- Closes the encoder's end of a servomotor against water, to IP67, and carries the outlet of the encoder's cable.
- Datum: joint with the bracket at z = 0, z rearward, y up.
- Bracket: 79.96 mm spigot, 5 mm long, with an O-ring made for an 80 mm bore; M3 threads at (±37.5, ±23.5).
- Outline at the joint: 86 mm square, with 14 mm corner reliefs that must stay open for a long key.
- Inside: a 77 mm cup to z = 13, a 47 mm boss to z = 21.3, then the 46 mm encoder board, whose top is at z = 32.5. Its connector reaches z = 36.8. Five 0.8 mm leads loop round the board.
- Cable outlet: flat foot 22 x 11 mm, facing up at y = 43, centred at x = 16, z = 20; M2 screws at ±8.7 and ±3.3 from there. A 7.5 x 3 mm plug must pass under it.
- Room: to z = 57.
- Quantity: 20,000 a year.

The encoder needs depth only near the axis. So the lobed part stops at z = 16, and a 56 mm dome goes on to z = 40. That leaves about 1.2 mm behind the connector, and at least 2 mm round the board for the leads.

It is a thin closed shell with one open side, which suits a die casting in A380. Most walls are 2 to 3.5 mm, and the outside has at least 1.2 degrees of draft. It is painted as cast, then faced and bored to 80 mm, so the sealing bore and the joint are bare metal.

A tower on top gives the outlet its flat seat at y = 43. A slot of 9.4 x 5 mm there passes the plug.

The M3 heads sit in 6.2 mm counterbores, 11 mm above the joint, so a 16 mm screw has 5 mm in the bracket's thread. They lie outside the O-ring.

CAD program (CadQuery, mm):

```python
"""Rear cover."""

import math
import cadquery as cq

SIDE = 86
RELIEF, RELIEF_R, EDGE_R = 14, 7.5, 3.5  # key clearance along each corner
FRAME_L = 112
TIE_A, TIE_B = 23.5, 37.5  # screws in the lobes of the section
STOCK = 0.5
STATOR_D = 80
BAND_L = 11
PILOT_L = 5
COVER_Z = FRAME_L + BAND_L
COVER_L, COVER_WALL, COVER_DRAFT = 16, 2.3, 1.5
BODY_L, DOME_D = 163, 56  # encoder dome
COVER_SEAT, COVER_CBORE, COVER_BREAK = 11, 6.2, 0.3  # the counterbores' mouths are chamfered
TOWER_X, TOWER_W, TOWER_END, TOWER_Y = 16, 22, 149, 43  # seat of the encoder outlet
TOWER_SLOT, TOWER_SLOT_L, TOWER_TAP_L = (9.4, 5, 2.2), 11, 5  # the slot passes the encoder's plug
SIGNAL_X, SIGNAL_Y, SIGNAL_SCREWS = -TOWER_X, 143, (8.7, 3.3)
SIGNAL_FRONT, SIGNAL_BACK = -4.5, 5.5
THREADS = {2: (0.4, 1.6), 2.5: (0.45, 2.05), 3: (0.5, 2.5), 4: (0.7, 3.3), 5: (0.8, 4.2)}  # pitch, tap drill
CLEAR = {2: 2.2, 2.5: 2.7, 3: 3.4, 4: 4.5}


def slope(degrees):
    return math.tan(math.radians(degrees))


def polar(r, degrees):
    return r * math.cos(math.radians(degrees)), r * math.sin(math.radians(degrees))


def corners(x, y):
    return [(x, y), (-x, y), (-x, -y), (x, -y)]


def turned(points, degrees):
    """The points of an outline, turned about the origin."""
    c, s = polar(1, degrees)
    return [(p[0] * c - p[1] * s, p[0] * s + p[1] * c, *p[2:]) for p in points]


def outline(points):
    """A sketch through (a, b) or (a, b, corner radius)."""
    sketch = cq.Sketch().polygon([p[:2] for p in [*points, points[0]]])
    for x, y, *radius in points:
        if radius:
            corner = cq.selectors.NearestToPointSelector((x, y, 0))
            sketch = sketch.reset().vertices(corner).fillet(radius[0])
    return sketch.reset()


def revolved(points):
    """Half a section through (radius, z), revolved about Z."""
    return cq.Workplane("XZ").placeSketch(outline(points)).revolve(360, (0, 0, 0), (0, 1, 0))


def about_axis(profile):
    """An open profile, closed along the axis."""
    return [(0, profile[0][1]), *profile, (0, profile[-1][1])]


def lobes():
    """The body's section: a square with a relief in each corner."""
    flat, step = SIDE / 2, SIDE / 2 - RELIEF
    quarter = [(flat, step, EDGE_R), (step, step, RELIEF_R), (step, flat, EDGE_R)]
    return [p for k in range(4) for p in turned(quarter, 90 * k)]


def drafted(points, z0, z1, degrees):
    """An outline from z0 to z1, narrowing by a draft."""
    return cq.Workplane("XY", origin=(0, 0, z0)).placeSketch(outline(points)).extrude(z1 - z0, taper=degrees)


def drill_depth(d, depth):
    return depth + 1.75 * THREADS[d][0]


def tapped(d, depth):
    """A blind tapped hole that runs from z = 0 toward -z."""
    core, deep = THREADS[d][1] / 2, drill_depth(d, depth)
    return revolved([(0, 0), (d / 2, 0), (d / 2, -depth), (core, -depth), (core, -deep), (0, -deep - core / slope(70))])


# Looks down on the outlet's seat; its coordinates are (-x, z) of the housing
TOP_PLANE = cq.Plane(origin=(0, TOWER_Y, 0), xDir=(-1, 0, 0), normal=(0, 1, 0))

TIE_HOLES, COVER_HOLES = corners(TIE_A, TIE_B), corners(TIE_B, TIE_A)
SIGNAL_HOLES = [(SIGNAL_X + x, SIGNAL_Y + y - COVER_Z) for x, y in corners(*SIGNAL_SCREWS)]
DOME_L, TOWER_L = BODY_L - COVER_Z, TOWER_END - COVER_Z
TOWER_HOLE_Z = SIGNAL_Y + (SIGNAL_FRONT + SIGNAL_BACK) / 2 - COVER_Z
COVER_BORE = [(STATOR_D / 2 + 0.5, 0), (STATOR_D / 2, 1), (STATOR_D / 2, PILOT_L + 0.5)]  # for the bracket's pilot and O-ring
TOWER_ROOM = [(7, 8, 2), (21.2, 8, 2), (21.2, 32.5, 2), (14.5, 35.8, 2), (7, 35.8, 1.5)]
TOWER_POCKET = [(22.8, 23, 1), (25.5, 23, 1), (25.5, 35.8, 1), (22.8, 35.8, 1)]  # cored from behind


def cover_room():
    """The hollow of the cover."""
    deep, mouth, inner = COVER_L - COVER_WALL, STATOR_D / 2 - 0.4, DOME_D / 2 - COVER_WALL
    room = revolved(about_axis([(mouth, -STOCK), (mouth - 0.35, deep, 1), (inner + 0.1, deep), (inner - 0.7, DOME_L - COVER_WALL + 0.3, 1.5)]))
    core = cq.Solid.makeCone(2.8, 2.3, deep - 1)
    cores = (  # cored out of the lobes
        cq.Workplane("XY", origin=(0, 0, -STOCK))
        .pushPoints(TIE_HOLES)
        .eachpoint(lambda loc: core.moved(loc), True)
    )
    return room.union(drafted(TOWER_ROOM, deep - 1, TOWER_L - COVER_WALL, 2)).union(cores)


def cover_skin():
    dome = revolved(about_axis([(DOME_D / 2, COVER_L), (DOME_D / 2 - (DOME_L - COVER_L) * slope(COVER_DRAFT), DOME_L, 3)]))
    left, right, top = TOWER_X - (TOWER_W + 1) / 2, TOWER_X + (TOWER_W + 1) / 2, TOWER_Y + 0.8
    tower = drafted([(left, 0), (right, 0), (right, top, 1.2), (left, top, 1.2)], -STOCK, TOWER_L, 1.2)
    return (
        drafted(lobes(), -STOCK, COVER_L, COVER_DRAFT)
        .faces(">Z").edges().fillet(0.8)
        .union(dome)
        .union(tower)
    )


def cover_casting():
    return cover_skin().cut(cover_room()).cut(drafted(TOWER_POCKET, TOWER_L, COVER_L, 2))


# machined flat at the mouth and at the outlet's seat
envelope = (
    cq.Workplane("XY")
    .box(2 * SIDE, 2 * SIDE, SIDE, centered=(True, False, False))
    .translate((0, TOWER_Y - 2 * SIDE, 0))
)
cover = cover_casting().intersect(envelope).cut(revolved(about_axis(COVER_BORE)))

cover = (
    cover.copyWorkplane(cq.Workplane("XY", origin=(0, 0, COVER_L)))
    .pushPoints(COVER_HOLES)
    .cboreHole(CLEAR[3], COVER_CBORE, COVER_L - COVER_SEAT, COVER_L)
    .pushPoints(COVER_HOLES)
    .cskHole(COVER_CBORE, COVER_CBORE + 2 * COVER_BREAK, 90, COVER_L - COVER_SEAT)
)

tap = tapped(2, TOWER_TAP_L).val()
taps = cq.Workplane(TOP_PLANE).pushPoints(SIGNAL_HOLES).eachpoint(lambda loc: tap.moved(loc), True)

slot_w, slot_h, slot_r = TOWER_SLOT
slot = (
    cq.Workplane(TOP_PLANE)
    .center(SIGNAL_X, TOWER_HOLE_Z)
    .rect(slot_w, slot_h)
    .extrude(-TOWER_SLOT_L)
    .edges("|Y")
    .fillet(slot_r)
)

result = cover.cut(taps).cut(slot)
```
